- Last wheel and output shaft of a servo. Datum: the wheel's underside, z up.
- Driven by a hardened pinion: 12 teeth, module 0.6, 20°, shift +0.3, centre distance 14.1, ratio 35:12. Another wheel turns above z 5.4.
- Bearings: 10 × 19 × 5 from z −5.2 to −0.2; 8 × 12 × 3.5 from 12.8 to 16.3, fitted from above.
- An O-ring 8 × 1 seals on the shaft from z 16.4 to 17.7.
- Horn: spline from z 18.1 to 24.5, 18 teeth, module 0.4, 30°, 7.9 over the tips; M3 screw in the end.
- Sensor quill from below: D-shaped head 3.58 across, flat 1.29 from the axis, z 7.5 to 11.5; stem 3.8; socket 5.3 up to z 0.3.
- 16.2 N·m at stall for two seconds, 4.2 steadily; ±135°.
- Water and mud at the spline.
- 30,000 a year.

Wheel, shaft and spline in one piece avoid a joint that would have to pass 16.2 N·m. The spline ends just above the seal's track, where a hob would run out into it. So the blank is metal injection moulded in 16MnCr5 with the spline and the quill's seat already formed. Turning, tapping, hobbing of the 35 teeth, hardening and grinding follow, and nickel protects the outer end.

The spline is the weakest section in torsion. With a root of 6.6 mm and the M3 thread inside, stall gives about 300 MPa of shear.

The shaft is 9 mm between wheel and upper bearing, which leaves that bearing a shoulder; a 0.5 mm fillet joins it to the wheel. Both journals are 0.005 over the bearings' bores. The seal's track is 7.98, so the upper bearing passes it freely.

The bore steps from 6 to 4.6 to a 3.5 mm D-shaped seat. The quill's stem stays free and only its head is gripped.

CAD program (CadQuery, mm):

```python
"""Output gear."""

import math
import cadquery as cq

DRAFT = 0.75
LEAD_IN = 0.3
MODULE, TEETH, SHIFT, WHEEL_D = 0.6, 35, 0.3, 21.85
OUTPUT_Z, WHEEL_Z1 = 30.5, 35.5
BACKLASH = 0.03


def polar(origin, distance, angle):
    return origin[0] + distance * math.cos(math.radians(angle)), origin[1] + distance * math.sin(math.radians(angle))


UPPER_BORE, UPPER_WIDTH, UPPER_Z = 8, 3.5, 43.3  # ball bearing MR128ZZ 8x12x3.5
LOWER_BORE, LOWER_WIDTH, LOWER_Z = 10, 5, 25.3  # ball bearing 6800ZZ 10x19x5, right under the wheel
STEEL_PRESS = 0.005
UPPER_JOURNAL_D, LOWER_JOURNAL_D, SEAL_TRACK_D = UPPER_BORE + STEEL_PRESS, LOWER_BORE + STEEL_PRESS, UPPER_BORE - 0.02
SHAFT_D, SHAFT_FILLET = 9, 0.5
OUTPUT_END_Z, COLLAR_D = LOWER_Z + 0.2, 12.4
SPLINE_TEETH, SPLINE_MODULE, SPLINE_ANGLE, SPLINE_D = 18, 0.4, 30, 7.9  # the 18-tooth, 8 mm horn spline of large servos
SPLINE_Z0, SPLINE_Z1, SPLINE_CHAMFER, SPLINE_DEPTH = 48.6, 55, 0.4, 0.75
HORN_SCREW_D = 3
HORN_THREAD_L = 6
HORN_DRILL_D = 2.5
HORN_DRILL_L = 8.5
COUPLING_Z = 25.3
COUPLING_L = 16.7
QUILL_D, QUILL_FLAT, QUILL_SEAT_L, QUILL_ROOM_D = 3.5, 1.25, 4, 4.6
SOCKET_L = 5.5
SOCKET_ROOM_D = 6
GATE_ROOM_D = 2
GATE_ROOM_H = 0.8


def turned(points):
    """A round piece from its half section, in (radius, z)."""
    return cq.Workplane("XZ").polyline(points).close().revolve(360, (0, 0), (0, 1))


def tooth_gap(module, teeth, shift, tip_d, pressure=20, backlash=BACKLASH, depth=1.25):
    """One gap between involute teeth, with a round root, about +x."""
    alpha, pitch_r = math.radians(pressure), module * teeth / 2
    base_r, root_r, tip_r = pitch_r * math.cos(alpha), pitch_r - module * (depth - shift), tip_d / 2 + 0.02
    foot_r = root_r + 0.3 * module
    flank_r = max(base_r, foot_r)
    thickness = module * (math.pi / 2 + 2 * shift * math.tan(alpha)) - backlash

    def flank(r):
        roll = math.acos(min(base_r / r, 1))
        half_tooth = thickness / (2 * pitch_r) + math.tan(alpha) - alpha - math.tan(roll) + roll
        return polar((0, 0), r, 180 / teeth - math.degrees(half_tooth))

    foot, start, middle, tip = (flank(r) for r in (foot_r, flank_r, 0.6 * flank_r + 0.4 * tip_r, tip_r))
    gap = cq.Workplane("XY").moveTo(*foot)
    if flank_r > foot_r:
        gap = gap.lineTo(*start)
    gap = (
        gap.threePointArc(middle, tip)
        .lineTo(tip_r + module, 0)
        .lineTo(tip[0], -tip[1])
        .threePointArc((middle[0], -middle[1]), (start[0], -start[1]))
    )
    if flank_r > foot_r:
        gap = gap.lineTo(foot[0], -foot[1])
    return gap.threePointArc((root_r, 0), foot).close()


def tooth_gaps(height, module, teeth, *form):
    """All gaps of a gear, from z = 0 up; a tooth points along +x."""
    gap = tooth_gap(module, teeth, *form).extrude(height).val()
    return cq.Workplane("XY").polarArray(0, 180 / teeth, 360, teeth).eachpoint(lambda place: gap.moved(place))


def output_section():
    """The outside, from the lower journal's end to the spline's. The wheel's underside is at z = 0."""
    tip, face, c = WHEEL_D / 2, WHEEL_Z1 - OUTPUT_Z, LEAD_IN
    end, collar, shoulder, track, spline, top = (round(z - OUTPUT_Z, 2) for z in (OUTPUT_END_Z, LOWER_Z + LOWER_WIDTH, UPPER_Z, UPPER_Z + UPPER_WIDTH, SPLINE_Z0, SPLINE_Z1))
    lower, upper, seal = LOWER_JOURNAL_D / 2, UPPER_JOURNAL_D / 2, SEAL_TRACK_D / 2
    return [(lower - c, end), (lower, end + c), (lower, collar), (COLLAR_D / 2, collar), (COLLAR_D / 2 - collar, 0), (tip, 0), (tip, face),
            (SHAFT_D / 2, face), (SHAFT_D / 2, shoulder), (upper, shoulder), (upper, track), (seal, track), (seal, spline - c),
            (SPLINE_D / 2, spline), (SPLINE_D / 2, top - SPLINE_CHAMFER), (SPLINE_D / 2 - SPLINE_CHAMFER, top)]


def spline_gaps():
    gaps = tooth_gaps(SPLINE_Z1 - SPLINE_Z0, SPLINE_MODULE, SPLINE_TEETH, 0, SPLINE_D, SPLINE_ANGLE, BACKLASH, SPLINE_DEPTH)
    return gaps.translate((0, 0, SPLINE_Z0 - OUTPUT_Z))


def horn_screw_hole(top, lead_in=0.4):
    """The thread's hole with its lead-in, and the drill's end below it."""
    screw, drill = HORN_SCREW_D / 2, HORN_DRILL_D / 2
    return turned([(0, top), (screw + lead_in, top), (screw, top - lead_in), (screw, top - HORN_THREAD_L),
                   (drill, top - HORN_THREAD_L), (drill, top - HORN_DRILL_L), (0, top - HORN_DRILL_L)])


def core_out_shaft(body):
    """Room for the sensor coupling's socket and stem, and the seat of its head, with a flat, a lead-in and room for the gate's stub."""
    end, step, top = (z - OUTPUT_Z for z in (OUTPUT_END_Z, COUPLING_Z + SOCKET_L + 0.5, COUPLING_Z + COUPLING_L))
    mouth = top - QUILL_SEAT_L + 0.2
    socket, quill, slope = SOCKET_ROOM_D / 2, QUILL_ROOM_D / 2, math.tan(math.radians(DRAFT))
    room = turned([(0, end), (socket, end), (socket - (step - end) * slope, step),
                   (quill, step), (quill - (mouth - step) * slope, mouth), (0, mouth)])
    return (
        body.cut(room)
        .cut(flatted(mouth, QUILL_D, QUILL_FLAT).extrude(top - mouth))
        .cut(flatted(mouth, QUILL_D + 2 * LEAD_IN, QUILL_FLAT + LEAD_IN).extrude(LEAD_IN, taper=45))
        .cut(cq.Workplane("XY", origin=(0, 0, top)).circle(GATE_ROOM_D / 2).extrude(GATE_ROOM_H, taper=10))
    )


def flatted(z, d, flat):
    """A D-shaped shaft or hole whose flat faces +x."""
    y = math.sqrt((d / 2) ** 2 - flat**2)
    return cq.Workplane("XY", origin=(0, 0, z)).moveTo(flat, -y).lineTo(flat, y).threePointArc((-d / 2, 0), (flat, -y)).close()


outside = output_section()
end, face, top = outside[0][1], WHEEL_Z1 - OUTPUT_Z, outside[-1][1]
gear = (
    turned([(0, end), *outside, (0, top)])
    .edges("%CIRCLE")
    .filter(lambda edge: abs(edge.radius() - SHAFT_D / 2) < 0.01 and edge.Center().z < face + 1)
    .fillet(SHAFT_FILLET)
    .cut(tooth_gaps(face, MODULE, TEETH, -SHIFT, WHEEL_D))
    .cut(spline_gaps())
    .cut(horn_screw_hole(top))
)

result = core_out_shaft(gear)
```
